Roof and side walls are needed for a four-port transceiver cage, 200,000 a year, enclosing 28.25 mm by 25.15 above the board. Measured from the mouth, the board and the middle, the panel surrounds it 0.375 off, 4.5 to 6 back; the floor's flanges lie outside the walls from 7.6 to 47.6, with windows 1.6 to 3.1 up at 11.6, 23.7 and 39.6; and a rear cover at 63 laps the last 4 mm, with inward catches rooted at 60.1, 6.2 and 19.2 up and, on top, 7.125 off the middle, and with notches 2.2 wide in its bends, 12.7 up at each side and at the middle of the top. Deck tabs 0.25 thick cross the walls 9.325 and 16.075 up (right: 4.8, 15.4, 29.9; left: 2.6, 12, 26.2; in that order 1.6, 2.1 and 1.7 wide), bringing a 90 N module pull; divider tabs 2 wide cross the roof at 12, 33 and 54; connector bodies have side grooves 16.2 to 20.4 up, from 48 to 58.7; the board has 1.05 plated holes 14.25 off the middle, at 11.6, 19.7, 27.8, 35.9 and 44, and air must pass.

One sheet has to enclose, spring and earth, so I use 0.25 hard-rolled nickel silver, which needs no plating on its cut edges. A progressive die folds it into an inverted U, open below and behind so that the inner parts can enter.

Six fingers a face are rooted 0.8 behind the mouth and point rearward, so the panel rides up them. They stand 0.59 proud and are pressed in by 0.22.

Three catches a side rise outward into the floor's windows. The walls' lower edge is cut 0.5 high where the floor bends round it. At the rear, windows take the cover's catches, and a key on each face locates the cover.

Two tabs a side turn inward at 16.5 and 20.1 up. One runs near the bottom of the connector's groove and the other near its top, so the body can rock only within its 0.2 of play. Five needle-eye pins a side, 1.3 wide, close in the 1.05 holes. Vents are 2 across.

The model, in FreeCAD:

```python
"""Shell. Roof and side walls."""

import math

import FreeCAD as App
import Part
from FreeCAD import Vector

T, R = 0.25, 0.25  # hard-rolled sheet, inside radius of its bends
PLAY = 0.2  # between pieces that slide or snap together
PORT_W, PORT_H = 14, 8.95  # SFP cage, INF-8074
BAND, LENGTH = 7, 63.25
PITCH = PORT_W + T
HEIGHT = 2 * (T + PORT_H) + BAND
MID = HEIGHT / 2
ROOF = HEIGHT - T / 2
WALL_END = LENGTH - T - R
SIDES = (-1, 1)
COLUMNS = [s * PITCH / 2 for s in SIDES]
DECKS = [MID + s * (BAND - T) / 2 for s in SIDES]
VENT, VENT_PITCH, LANE = 2, 9, 4
VENT_A = 12.2
VENT_B = VENT_A + VENT_PITCH / 2
OUTER, INNER, LOW = 10, 6, 4.1
WALL_VENTS = [(MID + INNER, VENT_B, 4), (MID, VENT_A, 6), (LOW, VENT_B, 5)]
SIDE_VENTS = {-1: [(MID + OUTER, VENT_A, 4), (MID - INNER, VENT_A + VENT_PITCH, 5)],
              1: [(MID + OUTER, VENT_A, 5), (MID - INNER, VENT_A + VENT_PITCH, 4)]}
ROOF_VENTS = [(y + d, VENT_B if d else VENT_A, 5 if d else 6) for y in COLUMNS for d in (-LANE, 0, LANE)]
FINGER_ROOT, FINGER_W, FINGER_L, STUB_L = 0.8, 1, 6.4, 0.7  # fingers point away from the panel; a stub stays at the window's far end
FINGER = ([(0, 0), (0.4, 0), (4.6, 0.6), (5.3, 0.4)], FINGER_W, FINGER_L, 0.45)  # an INF-8074 bezel, 0.375 off the wall, presses it in by 0.2
FINGER_Y = [y + d for y in COLUMNS for d in (-LANE, 0, LANE)]
FINGER_Z = [MID + s * z for s in SIDES for z in (1.75, INNER, OUTER)]
CATCH_W, CATCH_L = 1.4, 1.5
CATCH = ([(0, 0), (0.3, 0), (CATCH_L, 0.3)], CATCH_W, CATCH_L + 0.3, 0.2)  # its end stands square before the window's edge
CATCH_HOLE_W, CATCH_HOLE_AT = CATCH_W + 2 * PLAY, CATCH_L / 2 + PLAY / 2  # the window that takes a catch; its middle from the root
RAIL_W, RAIL_REACH, RAIL_RISE = 3.4, 1.1, 0.5  # tabs turned in to carry the housings
RAIL = ([(0, 0), (RAIL_RISE, 0), (RAIL_RISE, RAIL_REACH)], RAIL_W, 2.5, 0.4)
RAIL_X, RAIL_Z = (50.8, 56.9), (16.5, 20.1)
RAILS = {-1: list(zip(RAIL_X, RAIL_Z[::-1])), 1: list(zip(RAIL_X, RAIL_Z))}
PIN_L, SHOULDER = 3.4, 1.6
PIN = (PIN_L, 0.8, 1.3, 2.4, 0.3)  # for plated holes of 1.05 in a board of 2 or more
PIN_X = [11.6 + 8.1 * i for i in range(5)]
SLOT = T + 0.1
DECK_TABS = {-1: [(15.4, 2.1), (29.9, 1.7)], 1: [(12, 2.1), (26.2, 1.7)]}  # (x, width) at each edge of a deck
DECK_KEY, KEY_W = {-1: 4.8, 1: 2.6}, 1.6  # short tabs that stay straight
ROOF_TABS, ROOF_TAB_W = (12, 33, 54), 2
FLANGE_X = 7.6
FLOOR_END = 47.6
EARS, EAR_CATCH_Z = (11.6, 23.7, 39.6), 1.5
COVER_CATCH_X = 60.1
NOTCH = 2.2
COVER_CATCH_Z = (MID - 6.5, MID + 6.5)

X, Y, Z = Vector(1, 0, 0), Vector(0, 1, 0), Vector(0, 0, 1)


def line(a, b):
    return Part.LineSegment(a, b).toShape()


def arc(a, b, c):
    return Part.Arc(a, b, c).toShape()


def section(points, normal):
    """A band of sheet along a centre line, rounded at each corner."""
    ways = [(b - a).normalize() for a, b in zip(points, points[1:])]
    stations = [(points[0], ways[0])]
    radius = R + T / 2
    for corner, a, b in zip(points[1:], ways, ways[1:]):
        half = a.getAngle(b) / 2
        setback = radius * math.tan(half)
        middle = corner + (b - a).normalize() * (radius / math.cos(half) - radius)
        stations += [(corner - a * setback, a), (middle, (a + b).normalize()), (corner + b * setback, b)]
    stations.append((points[-1], ways[-1]))
    left, right = [[p + normal.cross(w) * (s * T / 2) for p, w in stations] for s in (1, -1)]

    edges = []
    for side, end in ((left, right[-1]), (right[::-1], left[0])):
        for i in range(0, len(side), 3):
            edges.append(line(side[i], side[i + 1]))
            if i + 3 < len(side):
                edges.append(arc(side[i + 1], side[i + 2], side[i + 3]))
        edges.append(line(side[-1], end))
    return Part.Face(Part.Wire(edges))


def strip(path, width):
    """A strip of the cage's sheet, bent along a centre line of (x, z)."""
    return section([Vector(x, -width / 2, z) for x, z in path], Y).extrude(Y * width)


def copies(part, roots, along=X, out=Z):
    """A part repeated at each root, its x turned along and its z turned out."""
    turn = App.Rotation(along, out.cross(along), out, "ZXY")
    placed = []
    for root in roots:
        item = part.copy()
        item.Placement = App.Placement(root, turn)
        placed.append(item)
    return placed


def lance(body, tongue, roots, along, out):
    """Cuts a window at each root in the body, and forms a tongue in it."""
    path, width, window, gap = tongue
    opening = Part.makeBox(window, width + 2 * gap, 2 * T, Vector(0, -width / 2 - gap, -T))
    body = body.cut(copies(opening, roots, along, out))
    return body.fuse(copies(strip(path, width), roots, along, out))


def fingers(body, places, out):
    """EMI fingers at each (y, z) of the body."""
    body = lance(body, FINGER, [Vector(FINGER_ROOT, y, z) for y, z in places], X, out)
    stub = Part.makeBox(STUB_L, FINGER_W, T, Vector(0, -FINGER_W / 2, -T / 2))
    roots = [Vector(FINGER_ROOT + FINGER_L - STUB_L, y, z) for y, z in places]
    return body.fuse(copies(stub, roots, X, out))


def vents(rows):
    """Round vents through a sheet that lies at z = 0."""
    places = [(x + i * VENT_PITCH, v) for v, x, count in rows for i in range(count)]
    return [Part.makeCylinder(VENT / 2, 2 * T, Vector(x, v, -T)) for x, v in places]


def slot(x, v, length, width):
    """A rectangular opening, centred at (x, v), through a sheet that lies at z = 0."""
    return Part.makeBox(length, width, 2 * T, Vector(x - length / 2, v - width / 2, -T))


def needle(length, neck, width, swell, tip):
    """A needle-eye pin that hangs from the origin. Its neck parts into two bowed legs, so that nothing solid is as wide as the hole."""
    top, middle, bottom = [-neck / 4 - share * swell for share in (0, 0.5, 1)]
    bow = (width - neck) / 2

    def at(x, z):
        return Vector(x, -T / 2, z)

    # the eye: two arcs that meet in rounded corners
    fillet = (width - neck) / 6
    radius = ((swell / 2) ** 2 + bow ** 2) / (2 * bow)
    rise = math.sqrt((radius - fillet) ** 2 - (radius - bow) ** 2)  # from the middle to a corner's centre
    scale = radius / (radius - fillet)
    u, v = (radius - bow) * (scale - 1), rise * scale  # where arc and corner meet
    eye = Part.Wire([
        arc(at(u, middle + v), at(bow, middle), at(u, middle - v)),
        arc(at(u, middle - v), at(0, middle - rise - fillet), at(-u, middle - v)),
        arc(at(-u, middle - v), at(-bow, middle), at(-u, middle + v)),
        arc(at(-u, middle + v), at(0, middle + rise + fillet), at(u, middle + v)),
    ])
    pin = Part.Wire([
        line(at(-neck / 2, 0), at(neck / 2, 0)),
        line(at(neck / 2, 0), at(neck / 2, top)),
        arc(at(neck / 2, top), at(width / 2, middle), at(neck / 2, bottom)),
        line(at(neck / 2, bottom), at(tip / 2, -length)),
        line(at(tip / 2, -length), at(-tip / 2, -length)),
        line(at(-tip / 2, -length), at(-neck / 2, bottom)),
        arc(at(-neck / 2, bottom), at(-width / 2, middle), at(-neck / 2, top)),
        line(at(-neck / 2, top), at(-neck / 2, 0)),
    ])
    return Part.Face(pin).extrude(Y * T).cut(Part.Face(eye).extrude(Y * T))


def pins(body, places, y):
    """Cage pins under the wall at y, each under a shoulder that stops on the board."""
    shoulder = Part.makeBox(SHOULDER, T, T + R, Vector(-SHOULDER / 2, -T / 2, 0))
    return body.fuse(copies(needle(*PIN).fuse(shoulder), [Vector(x, y, 0) for x in places]))


def deck_slots(side):
    """Slots for the tabs at one edge of a separator."""
    tabs = [*DECK_TABS[side], (DECK_KEY[side], KEY_W)]
    return [slot(x, z, width + PLAY, SLOT) for x, width in tabs for z in DECKS]


def rails(body, side, y):
    """Turns in the two tabs that carry one side of a housing."""
    return lance(body, RAIL, [Vector(x, y, z - RAIL_RISE) for x, z in RAILS[side]], Z, Y * -side)


window_x = COVER_CATCH_X + CATCH_HOLE_AT
shell = section(
    [Vector(0, -PITCH, 0), Vector(0, -PITCH, ROOF), Vector(0, PITCH, ROOF), Vector(0, PITCH, 0)], X
).extrude(X * WALL_END)

for s in SIDES:
    openings = vents(WALL_VENTS + SIDE_VENTS[s]) + deck_slots(s)
    openings.append(  # room for the floor's bend
        Part.makeBox(FLOOR_END - FLANGE_X + 2 * PLAY, T + R, 2 * T, Vector(FLANGE_X - PLAY, 0, -T))
    )
    openings += [slot(window_x, z, CATCH_L, CATCH_HOLE_W) for z in COVER_CATCH_Z]  # under the cover
    shell = shell.cut(copies(Part.makeCompound(openings), [Vector(0, s * PITCH, 0)], X, Y * -1))
    shell = pins(shell, PIN_X, s * PITCH)
    key = Part.makeBox(
        2 * (T + R), T, NOTCH - PLAY,
        Vector(WALL_END - T - R, s * PITCH - T / 2, MID - (NOTCH - PLAY) / 2),
    )  # key for the cover
    shell = shell.fuse(key)
    shell = fingers(shell, [(s * PITCH, z) for z in FINGER_Z], Y * s)
    shell = lance(shell, CATCH, [Vector(x, s * PITCH, EAR_CATCH_Z) for x in EARS], Z, Y * s)
    shell = rails(shell, s, s * PITCH)

roof_openings = vents(ROOF_VENTS)
roof_openings += [slot(x, 0, ROOF_TAB_W + PLAY, SLOT) for x in ROOF_TABS]
roof_openings += [slot(window_x, y, CATCH_L, CATCH_HOLE_W) for y in COLUMNS]  # under the cover
shell = shell.cut(copies(Part.makeCompound(roof_openings), [Vector(0, 0, ROOF)]))
roof_key = Part.makeBox(T + R, NOTCH - PLAY, T, Vector(WALL_END, -(NOTCH - PLAY) / 2, ROOF - T / 2))
shell = shell.fuse(roof_key)
shell = fingers(shell, [(y, ROOF) for y in FINGER_Y], Z)

result = shell.removeSplitter()
Part.show(result)
```
